Three of these hold each motor plate of a six-rotor aircraft to its arm, a tube of 29.95 mm outside diameter. From the tube's axis, the plate's face lies 16 mm to one side and has two M3 threads per clamp, 18.5 mm either side of the axis; a 2 mm back plate may lie 18 mm to the other side. The clamps sit 20 mm outboard, 20 mm inboard and 108 mm inboard of the motor, which pulls with 74 N and twists with up to 2.8 N m. The tube has one 3.2 mm hole on the back-plate side, at the clamp 20 mm inboard of the motor, so that it can be locked against turning. The motor plate must come off with its motor in one piece, outdoors, in wash spray. The yearly need is 1,080.

One block serves all three places, which makes a single milled part of 1,080 a year. It is 6061-T6, 44 mm wide, 34 mm high and 8 mm thick.

The bore is 30 mm, and a 2 mm slit opens it on one side. The two screws that hold the motor plate pass right through the block at ±18.5 mm, and the one on the slit side also closes the clamp on the tube. No separate pinch screw is needed, and undoing the screws from the back frees the whole drive.

The screw holes are 3.4 mm and leave 1.8 mm of wall to the bore and to the outside. The plate's distance leaves 1 mm over the bore on that side. The back is 3 mm thick, enough for a short M3 thread; a screw there enters the tube's hole and stops it from turning.

CAD program (CadQuery, mm):

```python
"""Mount clamp. The motor plate lies on +z. The screws pass through from the back and hold in the plate, so that the drive lifts off whole."""

import cadquery as cq

CLEAR = {3: 3.4, 4: 4.5, 5: 5.5}  # clearance holes
LEAD_IN = 0.5
TUBE_SEAT = 30
CLAMP_W, CLAMP_H, CLAMP_T, CLAMP_EDGE, CLAMP_SLIT, CLAMP_BOLT = 44, 36, 8, 1.5, 2, 18.5
MOUNT_SEAT = 16

clamp = (
    cq.Workplane("XY")
    .box(CLAMP_T, CLAMP_W, MOUNT_SEAT + CLAMP_H / 2)
    .translate((0, 0, (MOUNT_SEAT - CLAMP_H / 2) / 2))
    .edges("|X")
    .fillet(CLAMP_EDGE)
)
clamp = clamp.cut(cq.Workplane("YZ").circle(TUBE_SEAT / 2).extrude(CLAMP_T, both=True))
clamp = clamp.edges(cq.selectors.RadiusNthSelector(-1)).chamfer(LEAD_IN)

slit = cq.Workplane("XY").box(CLAMP_T, CLAMP_W, CLAMP_SLIT, centered=(True, False, True))
bolts = (
    cq.Workplane("XY")
    .pushPoints([(0, -CLAMP_BOLT), (0, CLAMP_BOLT)])
    .circle(CLEAR[3] / 2)
    .extrude(CLAMP_H / 2, both=True)
)
screw = cq.Workplane("XY").circle(3 / 2).extrude(-CLAMP_H)

result = clamp.cut(slit).cut(bolts).cut(screw)
```
